Under a robot's turntable, a small pinion drives a large toothed ring in the open. Fingers, film and splinters from pallets must be kept out of the mesh. Design the fence around both gears.

- It stands on a flat sheet of 1.5 mm steel, to which it may be joined for good. That sheet is 325 mm wide, centred on the ring, and nothing may overhang it. Its sides are bent down, which leaves 319 mm of the width flat.
- Ring: 305 mm over its teeth.
- Pinion: 55 mm over its teeth. Its centre is 175 mm from the ring's, and 117 mm to one side.
- The teeth stand between 1.5 and 28.5 mm above the sheet.
- The turntable's underside passes 34.5 mm above the sheet, and sags a little under load. Within 158 mm of the ring's centre it is faced 1 mm deep, and passes at 35.5 mm.
- No load but an occasional push by hand. Dry indoor use.

One per robot, 300 a year.

The fence follows the two gears like a belt: an arc of 158 mm radius round the ring, one of 34 mm round the pinion, and straight runs between them. That leaves 4 mm beside the ring's teeth and 5 mm beside the pinion's, and at 316 mm across it stays on the 319 mm of the sheet that are flat.

It is one strip of 1.5 mm DC01, about 1.04 m long, laser cut, rolled to a hoop and welded shut at a single seam. The seam lies near the middle of a straight run, away from both bends. A pressed cover would need a tool, and the turntable already closes the top.

At 31.5 mm high the hoop covers the whole height of the teeth and ends 3 mm under the turntable at the pinion and 4 mm round the ring, room enough for its sag. Welded to the sheet, it needs no flange or feet.

CAD program (OpenSCAD, mm):

```openscad
// Gear guard. A hoop round the slewing ring and its pinion, which lies on +x.

$fn = 360;

SKIN = 1.5;
CARRIER_TOP = 204;
TABLE_Z = 240;
GUARD_R = 158;
GUARD_LOBE = 34;
GUARD_TOP = TABLE_Z - 3;
SLEW_MODULE = 2.5;
SLEW_TEETH = [20, 120];

// Two round ends and the tangents between them.
module link_outline(a, ra, b, rb) {
    hull() {
        translate(a) circle(ra);
        translate(b) circle(rb);
    }
}

reach = [SLEW_MODULE * (SLEW_TEETH[0] + SLEW_TEETH[1]) / 2, 0];
lean = acos((GUARD_R - GUARD_LOBE) / reach[0]);

linear_extrude(GUARD_TOP - CARRIER_TOP - SKIN)
    difference() {
        link_outline([0, 0], GUARD_R, reach, GUARD_LOBE);
        link_outline([0, 0], GUARD_R - SKIN, reach, GUARD_LOBE - SKIN);
        rotate(lean) translate([GUARD_R, -60])
            square([10, 0.4], center = true);  // the seam
    }
```
